- Keeps a table drawer running straight along one side. Needed: 240 a year, two per table.
- Datum: the top of the drawer's runner, at the apron's inner face.
- The runner is 25 mm wide and lies against the apron. The guide stands on it.
- The legs at the two ends of the apron are 694 mm apart, and their inner faces stand 7 mm inboard of the apron's face.
- The drawer's side is 84 mm high. It slides 0.75 mm inboard of the legs' faces and must not catch on them.
- A kicker lies 86 mm above the runner.
- Load: only the sideways rub of a drawer pulled askew, a few newtons.
- Out of sight; the room's air goes from dry to damp through the year.

If the drawer's back end could wander into the recess between the legs, it would catch on the front leg on its way out. A strip 7 mm thick fills that recess flush with the legs, and the drawer's side keeps its 0.75 mm of play for the whole travel.

The load is light and spread along the length, so pine will do, with hard wax oil on the running face. A height of 22 mm bears on the lower quarter of the drawer's side and gives enough body to handle a thin strip while it is glued to the runner. It needs no screws.

The length is 693 mm, 1 mm less than the space between the legs, so it drops in without fitting. It is crosscut from planed strip, with no other work.

The part in FreeCAD (millimetres):

```python
"""Guide, drawn about its middle: the runner's top is at z = -11 and the apron's inner face at y = 3.5."""

import FreeCAD as App
import Part
from FreeCAD import Vector

LEG = 54
LEG_X = 189
LEG_Y = 374
LOWER_T = 22
END_SPAN, SIDE_SPAN = 2 * LEG_X - LEG, 2 * LEG_Y - LEG
APRON_T, REVEAL = 20, 2  # the side and rear of the frame stand back from the legs' faces
KNUCKLE_T = 25
PLAY = 0.5
STRIP_L = SIDE_SPAN - 2 * PLAY  # what lies between the legs stops short of them
KNUCKLE_AT = LEG_X + LEG / 2 - REVEAL - KNUCKLE_T / 2
SIDE_AT = KNUCKLE_AT - (KNUCKLE_T + APRON_T) / 2
GUIDE_T = SIDE_AT - APRON_T / 2 - END_SPAN / 2

result = Part.makeBox(STRIP_L, GUIDE_T, LOWER_T, Vector(-STRIP_L / 2, -GUIDE_T / 2, -LOWER_T / 2))
Part.show(result)
```
